When a delivery robot backs on to its charger, two sprung fingers press against its rear wall. Each finger needs a conducting face to land on.

- Current: 5 A at up to 29.4 V, for about five hours a day.
- The robot may arrive 40 mm off to either side.
- Wall: plastic, 3 mm thick, with two 4.5 mm holes 90 mm apart on a level line for each face. The lead is joined inside the wall.
- The two faces lie one above the other, 26 mm between centres, and must not be bridged by one finger.
- Free width on the wall: 90 mm to either side of centre.
- Nothing on the outside may catch a finger or be undone by guests.
- 4,000 a year; it must not tarnish.

A strip 120 x 12 mm gives a finger 60 mm to either side of centre, 20 more than the robot's worst arrival. At 26 mm pitch, 12 mm strips leave a 14 mm gap between the poles.

The material is copper, 3 mm thick, laser-cut, tumbled and nickel-plated against tarnish. At the holes 8 x 3 mm of metal remains, so 5 A is only 0.2 A/mm² and heating in the strip is no concern. The thickness is there to hold studs.

Two 4 mm holes, 90 mm apart, are drilled for press-in M4 studs. These pass through the wall and take nuts and the lead's ring inside, so guests find no screw to turn. The ends are full half circles, which leaves no corner to snag clothing or a sliding charger finger.

The part in FreeCAD (millimetres):

```python
"""Charging contact."""

import FreeCAD as App
import Part
from FreeCAD import Vector

SIDES = (1, -1)  # right, left


def paired(*points):
    """Each point and its twin on the left."""
    return [(side * x, *rest) for x, *rest in points for side in SIDES]


PLATE = 3.04
CONTACT = (120, 12)
CONTACT_SCREW_X = 45


def slot(length, width):
    """Face with round ends, centred on the origin, long along x."""
    r = width / 2
    x = length / 2 - r
    edges = [
        Part.LineSegment(Vector(-x, -r, 0), Vector(x, -r, 0)).toShape(),
        Part.Arc(Vector(x, -r, 0), Vector(x + r, 0, 0), Vector(x, r, 0)).toShape(),
        Part.LineSegment(Vector(x, r, 0), Vector(-x, r, 0)).toShape(),
        Part.Arc(Vector(-x, r, 0), Vector(-x - r, 0, 0), Vector(-x, -r, 0)).toShape(),
    ]
    return Part.Face(Part.Wire(edges))


def holes(centres, d):
    return [Part.makeCylinder(d / 2, PLATE + 2, Vector(x, y, -1)) for x, y in centres]


contact = slot(*CONTACT).extrude(Vector(0, 0, PLATE))
contact = contact.cut(holes(paired((CONTACT_SCREW_X, 0)), 4))

result = contact
Part.show(result)
```
